A small catch is wanted to keep a pool robot's filter lid shut. It snaps in when the lid is pressed down and lets go at a pull of about 15 N, without a button. 10,000 a year, always wet, opened daily.

Take as datum the centre of the lid's screw boss, at its lower face. The boss is 8.6 mm across, for a 4.2 mm screw. Beside it, 8 mm toward the keeper, a 3.8 mm peg stands 1.6 mm lower than the boss.

The keeper belongs to the fixed body: an upright wall 1.8 mm thick and 22 wide. Its near face is 25.2 mm from the screw, and its lower edge 9 mm below the datum; beneath that edge it is free. The lid's hinge lies 107 mm on the other side of the screw and 94 mm lower, so the catch arrives on an arc.

Daily snapping in water asks for a springy plastic that doesn't swell: acetal. The catch is one L-shaped strip, 20 mm wide and about 2.3 mm thick. It lies under the boss, runs toward the keeper and hangs down in front of it, with a barb that reaches under the edge. One screw holds it, and a 4 mm hole over the peg keeps it from twisting.

On its arc the barb has to give way by 1.6 mm. The lying part bends too, with 17 mm free beyond the boss, and the hanging part is 9 mm long. The strain is 1.6 × 9 × 1.15 / (9² × 17 + 9³/3) = 1.0 %, and about 1.3 % beside the peg hole. Acetal takes that many times.

The barb's upper face slopes by about 21°, so a pull on the lid cams it free. The pull also bends the lying part down, which swings the barb back. At 2,700 MPa each newton lowers the barb's tip by 0.09 mm and draws it back by 0.06 mm, and the arc adds 0.64 mm for each millimetre that the lid rises. The tip has 2.4 mm to go, and the arc gives 0.6 mm of it while the edge slides down the slope. So it lets go at (2.4 − 0.6) / (0.06 + 0.64 × 0.09) = about 15 N.

That pull sets the thickness, in the lying and the hanging part alike: a strip of 1.6 mm would let go at 15 × (1.6 / 2.3)³ = 5 N, a third of what is wanted. The 15 N has to be checked on moulded pieces. On the way in, the keeper's near face pushes the barb back until it snaps under the edge.

CAD program (FreeCAD, mm):

```python
"""Lid catch. A springy hook. The keeper's face pushes its hanging arm back 1.6, and its barb snaps under the edge; a pull of about 15 N at the lid frees it."""

import math
import FreeCAD as App
import Part
from FreeCAD import Vector

CLEAR = 4.6
CATCH_Y = 60
CATCH_Z = 245
CATCH_T = 2.3  # at 1.6 a pull of 5 N would free it
CATCH_W = 20
CATCH_PEG, KEEPER_Y, KEEPER_Z = (-8, 4), 34.8, 236  # the peg that keeps a catch straight, and the edge under which it hooks


def tan(degrees):
    return math.tan(math.radians(degrees))


def rect(u0, u1, v0, v1, level):
    """A closed rectangular wire at a height."""
    corners = [(u0, v0), (u1, v0), (u1, v1), (u0, v1), (u0, v0)]
    return Part.makePolygon([Vector(u, v, level) for u, v in corners])


def outline(corners, level):
    """A closed wire through corners (y, z, radius) across the x axis."""
    points = [Vector(level, c[0], c[1]) for c in corners]
    turns = []
    for k, (corner, p) in enumerate(zip(corners, points)):
        if len(corner) > 2 and corner[2]:
            a = (p - points[k - 1]).normalize()
            b = (points[(k + 1) % len(points)] - p).normalize()
            r, half = corner[2], a.getAngle(b) / 2
            middle = p + (b - a).normalize() * (r * (1 / math.cos(half) - 1))
            turns.append([p - a * (r * math.tan(half)), middle, p + b * (r * math.tan(half))])
        else:
            turns.append([p])
    edges = []
    for turn, after in zip(turns, turns[1:] + turns[:1]):
        if len(turn) > 1:
            edges.append(Part.Arc(*turn).toShape())
        edges.append(Part.LineSegment(turn[-1], after[0]).toShape())
    return Part.Wire(edges)


CATCH_UNDERSIDE = [(KEEPER_Y - CATCH_Y + y, z, r) for y, z, r in ((-2.7, KEEPER_Z - CATCH_Z - 2.75, 0), (4.4, KEEPER_Z - CATCH_Z - 0.3, 2), (5.1, -CATCH_T, 1))]

y, z = KEEPER_Y - CATCH_Y, KEEPER_Z - CATCH_Z
side_view = [(6, 0), (y + 3, 0, CATCH_T + 1), (y + 2.2, z + 0.8, 0.5), (y - 2.6, z - 1.05, 0.3), *CATCH_UNDERSIDE, (6, -CATCH_T)]
catch = Part.Face(outline(side_view, -CATCH_W)).extrude(Vector(2 * CATCH_W, 0, 0))

# the sides narrow toward the top by a draft of 0.6 degrees
inset = (3 - z) * tan(0.6)
sides = Part.makeLoft([
    rect(-CATCH_W / 2, CATCH_W / 2, -40, 10, z - 3),
    rect(-CATCH_W / 2 + inset, CATCH_W / 2 - inset, -40 + inset, 10 - inset, 0),
], True, True)
catch = catch.common(sides)

catch = catch.cut(Part.makeCylinder(CLEAR / 2, 4, Vector(0, 0, -3)))
catch = catch.cut(Part.makeCylinder(CATCH_PEG[1] / 2, 4, Vector(0, CATCH_PEG[0], -3)))

result = catch
Part.show(result)
```
